A steriliser's round lid hangs on a 12 mm hinge pin by two of these, 1,200 a year. They also stop the lid when it is open.

Datum: the pin's axis with the lid shut, 246 mm from the vessel's axis.
- Lid ring: 446 mm across, from 11 mm below the pin to 14 mm above.
- Vessel flange: 446 mm across, from 48 to 22 mm below the pin. It may serve as the stop.
- The vessel's own hinge plates have their inner faces 24.5 mm to each side of the hinge's middle.

The lid first lands on its soft gasket about 2 mm high, then the clamps draw it down level. The pin must not hinder that.

The lid balances at 87° and must rest at about 110°. There its weight equals 21 N at the grip, 529 mm from the pin, and a user may lean on it with 50 N more. Wet surroundings, ethanol.

Hinge and stop are one flat plate, 8 mm thick, laser-cut from 304 and welded to the lid's ring. It stands from 16 to 24 mm off the hinge's middle, 0.5 mm inside the vessel's plate.

A round hole would hold the lid's rear edge at one height, and the gasket would be squeezed unevenly. So the pin runs in an upright slot 12.3 mm wide. It lets the lid rise 4 mm from its shut place and sink 1.5 mm.

A tail with an end of 6 mm radius reaches 42 mm beyond the pin. At 110° it meets the flange 32 mm below the pin. With the user leaning, the two tails push with (21 + 50) × 529 / 32 = 1170 N, or 590 N each. Once it has slid 4 mm along its slots, the lid rests nearer 117° and pushes a tenth harder.

The weakest place is beside the slot, where 5.8 mm of steel is left below and 6.3 above, 24 mm apart. The turning load there is 590 × 32 / 24 = 790 N in each strip, about 17 MPa before local bending. A lid thrown open hits harder; that is to be tested.

CAD program (OpenSCAD, mm):

```openscad
// Lid ear. Its tail meets the flange when the lid is open; the slot lets the lid seat level and be drawn down.

$fn = 96;

RING_R = 223;
FLANGE_Z = 860;
FLANGE_H = 26;
LAND_H = 5;
LID_Z = FLANGE_Z + FLANGE_H + LAND_H;
LID_H = 31;
NECK_H = 6;  // drawn down, the lid's ring stands on the flange
LID_TOP = LID_Z + LID_H;
PIN_PLAY = 0.3;
PIN_Z = FLANGE_Z + FLANGE_H / 2;
FORK_H = LID_H - NECK_H;
HINGE_R = 246;
HINGE_Z = 908;
HINGE_PIN = 12;
LID_OPEN = 110;
EAR_T = 8;
EAR_R = 14;
LID_EAR_Y = 16;
EAR_SLOT = [-4, 1.5];

function polar(r, turn) = r * [cos(turn), sin(turn)];

// How far out the rings' skin lies, y beside a radius.
function ring_x(y) = sqrt(pow(RING_R, 2) - pow(y, 2));

root = ring_x(LID_EAR_Y) - HINGE_R;
top = LID_TOP - HINGE_Z;
low = EAR_SLOT[0] - HINGE_PIN;
tail_r = 6;
tail = polar(root + tail_r, LID_OPEN) + polar(PIN_Z + 3 - HINGE_Z, LID_OPEN + 90);

module ear() {
    linear_extrude(height = EAR_T, center = true)
        difference() {
            union() {
                polygon([
                    [root, top - FORK_H],
                    [-EAR_R / 2, low],
                    [EAR_R / 2, low],
                    tail + polar(tail_r, -83),
                    tail + polar(tail_r, 60),
                    [EAR_R / 2, top],
                    [root, top]
                ]);
                translate(tail)
                    circle(r = tail_r);
            }
            hull()
                for (y = EAR_SLOT)
                    translate([0, y])
                        circle(d = HINGE_PIN + PIN_PLAY);
        }
}

ear();
```
